Inside a vacuum machine, this part joins the chamber's hose to the pump's hose, two valves, a pressure sensor and a gauge. It sits on the inside of the left wall, held by two M5 screws from outside that reach 8.8 mm into it; their holes are 87 mm apart along the machine and 26 mm apart in height, the rear one higher. Chamber and pump hoses have an 8 mm bore and G1/4 fittings with 6 mm of thread. The valves have G1/4 threads 8 mm long and coils 30 mm wide, and must be screwed in facing the machine's middle. Sensor and gauge tubes use G1/8. The chamber's hose comes from the rear and the gauge's tube leaves to the front. Everything must hold full vacuum, and the pump's flow must not be throttled. There is room for 210 x 55 mm on the wall. Yearly quantity: 2,000.

Tees and short hoses could join these six lines, but every extra joint can leak and the valves would still need a bracket. One block does both jobs. I saw it from 6061 aluminium bar, 170 x 40 x 30 mm, and drill and tap it; at 2,000 a year that needs no casting tool.

A single gallery runs from end to end. Its 8.8 mm drill is also the tapping size for G1/8, so the gauge's end needs only a tap, and the bore exceeds the hoses' 8 mm.

The pump's port is the first after the chamber's end, so the main flow crosses only 30 mm of the block. The valves follow at 45 mm pitch, which leaves 15 mm between their coils, and the sensor comes last. Port threads are 9 mm deep, enough for the valves' 8.

The mounting holes are blind and lie 13 mm to either side of the gallery, with 6 mm of metal between, so no screw opens a leak.

The part in FreeCAD (millimetres):

```python
"""Manifold. One gallery: the chamber hose at one end, the gauge at the other. Origin: the middle of its underside, which lies on the wall; x points to the machine's front, y down."""

from math import radians, tan
import FreeCAD as App
import Part
from FreeCAD import Vector

G18 = (9.728, 0.907)
G14 = (13.157, 1.337)
MANIFOLD = (170, 40, 30)
GALLERY_D = 8.8
GALLERY_Z = 14
MANIFOLD_PORTS = {"pump": (-55, G14), "vent": (-10, G14), "seal": (35, G14), "sensor": (70, G18)}
MANIFOLD_SCREWS, MANIFOLD_THREAD, PORT_THREAD = [(-32, -13), (55, 13)], 11, 9


def tapped(d, pitch, length):
    """A blind tapped hole rising from z = 0, drilled three pitches past its thread."""
    core, floor = (d - pitch) / 2, length + 3 * pitch
    thread = Part.makeCylinder(d / 2, length)
    drill = Part.makeCylinder(core, floor - length, Vector(0, 0, length))
    tip = Part.makeCone(core, 0, core * tan(radians(31)), Vector(0, 0, floor))
    return thread.fuse(drill).fuse(tip)


def tap_drill(thread):
    return round(thread[0] - thread[1], 1)


length, width, height = MANIFOLD
drill_depth = height - GALLERY_Z
hose_end = Vector(-length / 2, 0, GALLERY_Z)
gauge_end = Vector(length / 2, 0, GALLERY_Z)
front, back = Vector(1, 0, 0), Vector(-1, 0, 0)

manifold = Part.makeBox(length, width, height, Vector(-length / 2, -width / 2, 0))
manifold = manifold.cut(Part.makeCylinder(GALLERY_D / 2, length, gauge_end, back))

for x, thread in MANIFOLD_PORTS.values():
    manifold = manifold.cut(Part.makeCylinder(thread[0] / 2, PORT_THREAD, Vector(x, 0, height - PORT_THREAD)))
    manifold = manifold.cut(Part.makeCylinder(tap_drill(thread) / 2, drill_depth, Vector(x, 0, height - drill_depth)))

manifold = manifold.cut(Part.makeCylinder(G14[0] / 2, PORT_THREAD, hose_end, front))
manifold = manifold.cut(Part.makeCylinder(tap_drill(G14) / 2, drill_depth, hose_end, front))
# The gallery is the gauge port's tap drill
manifold = manifold.cut(Part.makeCylinder(G18[0] / 2, PORT_THREAD, gauge_end, back))

for x, y in MANIFOLD_SCREWS:
    manifold = manifold.cut(tapped(5, 0.8, MANIFOLD_THREAD).translated(Vector(x, y, 0)))

result = manifold
Part.show(result)
```
